Turns a robot's drive through a right angle, from a motor lying forward to gears that turn about the wheel's axis.

- It spins on a 2 mm steel pin and rests on a 4.2 mm pillar whose top is at z = -4.3. The motor's axis crosses the pin at z = 0.
- Motor pinion: nylon, 9 teeth, module 0.5, 20°, shift +0.5, 5.85 mm across the tips, lying 4.75 to 8.95 mm from the pin.
- Required step: 29 to 9.
- It drives a nylon wheel of 35 teeth, module 0.5, shift -0.5, 11.75 mm from the pin, z = -1.4 to 0.9. That wheel sweeps over this gear's rim.
- The next gear on the pin starts at z = 3.3.
- Largest radius: 8.7 mm.
- 3,700 rpm; 0.009 N·m at the peak; greased.
- 3,000 a year.

The space between the pinion and the 35-tooth wheel decides the shape. I put 29 face teeth on a disc at radii of 7.1 to 8.3 mm, with their tips at z = -1.95. That leaves 0.55 mm under the sweeping wheel. The roots, at z = -3.1, clear the pinion's tips by about 0.17 mm. The teeth's inner ends drop slightly to clear the pinion's flank.

The mesh pushes the gear away from the motor's axis, down onto the pillar. The disc's flat back therefore sets the tooth engagement, and no spring or shim is needed.

A 12-tooth pinion with a shift of +0.5 stands on the disc and drives the wheel. It runs on to z = 3.2, 0.1 mm short of the next gear, which gives a 7.2 mm bearing on the pin above the bore's 0.3 mm chamfer.

Acetal suits the speed and the nylon mates. All the teeth form in one mould half.

The model, in build123d:

```python
"""Crown gear."""

import math
from build123d import *

ON = (Align.CENTER, Align.CENTER, Align.MIN)
PIN_BORE = 2.1
MODULE = 0.5
PRESSURE_ANGLE = math.radians(20)
BACKLASH = 0.07
PINION_ADDENDUM, WHEEL_ADDENDUM, TOOTH_DEPTH = {9: 0.85, 12: 0.95, 17: 0.95}, 1.3, 2.5  # in modules
PINION = (9, 0.5, -8.7, -4.5)
CROWN_TEETH, CROWN_ROOT_Z, CROWN_BACK_Z = 29, -3.1, -4.3
CROWN_TIPS = [(7.1, -2.04), (7.4, -1.95), (7.8, -1.95), (8.3, -1.95)]  # (r, z); the inner end drops to clear the pinion's flank
CROWN_R = CROWN_TIPS[-1][0] + 0.1
CROWN_PINION = (12, 0.5, CROWN_ROOT_Z, 3.2)


def polar(r, angle):
    return r * math.cos(angle), r * math.sin(angle)


def half_tooth(teeth, shift, r):
    """Half the angle that an involute tooth spans at radius r."""
    pitch_r = MODULE * teeth / 2
    pressure = math.acos(min(pitch_r * math.cos(PRESSURE_ANGLE) / r, 1))
    thickness = MODULE * (math.pi / 2 + 2 * shift * math.tan(PRESSURE_ANGLE)) - BACKLASH / 2
    return thickness / (2 * pitch_r) + math.tan(PRESSURE_ANGLE) - PRESSURE_ANGLE - math.tan(pressure) + pressure


def spur_rim(teeth, shift, low, high):
    """A toothed rim from low to high, with a tooth on +x. The wheels' teeth are long, to stay in mesh when the bearings' play opens."""
    pitch_r = MODULE * teeth / 2
    tip_r = pitch_r + MODULE * (shift + PINION_ADDENDUM.get(teeth, WHEEL_ADDENDUM))
    root_r = tip_r - MODULE * TOOTH_DEPTH
    foot_r = max(root_r, pitch_r * math.cos(PRESSURE_ANGLE))
    flank = [(r, half_tooth(teeth, shift, r)) for r in (foot_r, (foot_r + tip_r) / 2, tip_r)]
    edges, step, foot = [], 2 * math.pi / teeth, flank[0][1]
    for k in range(teeth):
        rising, falling = ([polar(r, k * step + way * half) for r, half in flank] for way in (-1, 1))
        edges += [Edge.make_three_point_arc(*rising), Edge.make_three_point_arc(rising[2], polar(tip_r, k * step), falling[2]), Edge.make_three_point_arc(*falling[::-1])]
        gap = [polar(root_r, k * step + a) for a in (foot, step / 2, step - foot)]
        edges.append(Edge.make_three_point_arc(*gap))
        if foot_r > root_r:
            edges += [Edge.make_line(falling[0], gap[0]), Edge.make_line(gap[2], polar(foot_r, (k + 1) * step - foot))]
    return Solid.extrude(Face(Wire(edges)).moved(Location((0, 0, low))), (0, 0, high - low))


def crown_tooth_section(r, tip_z):
    """A face gear's tooth at radius r: the rack that rolls with the motor pinion there."""
    teeth, shift = PINION[:2]
    rolling_r = r * teeth / CROWN_TEETH
    slope = math.tan(math.acos(MODULE * teeth / 2 * math.cos(PRESSURE_ANGLE) / rolling_r))
    half = math.pi * r / CROWN_TEETH - rolling_r * half_tooth(teeth, shift, rolling_r) - BACKLASH / 2
    tip, root = (half + (-z - rolling_r) * slope for z in (tip_z, CROWN_ROOT_Z))
    return Wire.make_polygon([(r, -root, CROWN_ROOT_Z), (r, root, CROWN_ROOT_Z), (r, tip, tip_z), (r, -tip, tip_z)])


with BuildPart() as gear:
    with Locations((0, 0, CROWN_BACK_Z)):
        Cylinder(CROWN_R, CROWN_ROOT_Z - CROWN_BACK_Z, align=ON)
    tooth = Solid.make_loft([crown_tooth_section(*tip) for tip in CROWN_TIPS], ruled=True)
    with PolarLocations(0, CROWN_TEETH):
        add(tooth)
    add(spur_rim(*CROWN_PINION))
    Hole(PIN_BORE / 2)
    chamfer(gear.faces().sort_by(Axis.Z)[0].inner_wires()[0].edges(), 0.3)

result = gear.part
```
